Two coil springs press each drive wheel of an indoor tow vehicle to the floor, and this part holds the lower end of one of them on the sliding plate that carries the wheel. Take the spring's axis and the part's underside as datum. The upright carrier plate is 10 mm thick, with its near face 37 mm from the axis. The spring stands in a plastic cap with a 38 mm flange and a peg 12 mm in diameter and 5 mm long, and pushes down with 353 N at rest and 524 N at full travel. A 160 mm wheel turns underneath: its axle is square to the carrier plate, 75 mm below the datum and 60 mm to one side of the spring. Each vehicle has four, so 800 are needed a year.

At full travel, 524 N acts 37 mm out from the carrier's face, a moment of 19.4 N m. A flat bracket 40 mm wide and 6 mm thick has a section modulus of 240 mm³ and bends at 81 MPa. S355 leaves a good margin for a welded root under changing load, and no rib is needed.

The 40 mm width just holds the cap's 38 mm flange. It also suits the wheel: the bracket's nearest lower edge is 40 mm from the axle sideways and 75 mm above it, so 85 mm away, which leaves 5 mm to the tread.

The bracket runs on through the carrier to its far face, so it can sit in a notch there and be welded along both sides. A 12.5 mm hole takes the peg with a little play. The outer corners have a 12 mm radius. It is a plain laser blank, with no bending or machining.

The model, in build123d:

```python
"""Spring seat. Reaches from the carriage out over the tread; the spring stands on the origin."""

from build123d import *

UP = (0, 0, 1)
AFT = (1, 0, 0)


def facing(origin, z, x=None):
    """A place whose z axis points along z."""
    return Plane(origin=origin, x_dir=x, z_dir=z).location


def level(points, z=0, way=UP):
    """Places at height z that look up or down."""
    return [facing((x, y, z), way, AFT) for x, y in points]


WALL = 6
WHEEL_W = 50
WHEEL_Z = 22
CARRIAGE_Y = 130
SPRING_Y = CARRIAGE_Y + WHEEL_Z + WHEEL_W / 2
SEAT_W = 40
SPRING_PEG_HOLE = 12.5


def holes(d, depth, places, above=0):
    """Holes that go down from places."""
    with Locations(*[p * Pos(0, 0, (above - depth) / 2) for p in places]):
        Cylinder(d / 2, depth + above, mode=Mode.SUBTRACT)


def outline(*corners, plane=Plane.XY):
    """A sketch through corners (u, v), each rounded if a radius follows."""
    with BuildSketch() as shape:
        with BuildLine():
            Polyline(*[c[:2] for c in corners], close=True)
        make_face()
        for u, v, r in (c for c in corners if len(c) > 2):
            fillet(shape.vertices().sort_by_distance((u, v, 0))[0], r)
    return plane * shape.sketch


def slab(sketch, z0, z1, mode=Mode.ADD, way=UP):
    """The sketch, drawn out from z0 to z1 along way."""
    extrude(Pos(Vector(way) * z0) * sketch, amount=z1 - z0, dir=way, mode=mode)


root, half = CARRIAGE_Y - SPRING_Y, SEAT_W / 2
with BuildPart() as seat:
    slab(outline((root, -half), (half, -half, 12), (half, half, 12), (root, half)), 0, WALL)
    holes(SPRING_PEG_HOLE, WALL, level([(0, 0)], WALL))

result = seat.part
```
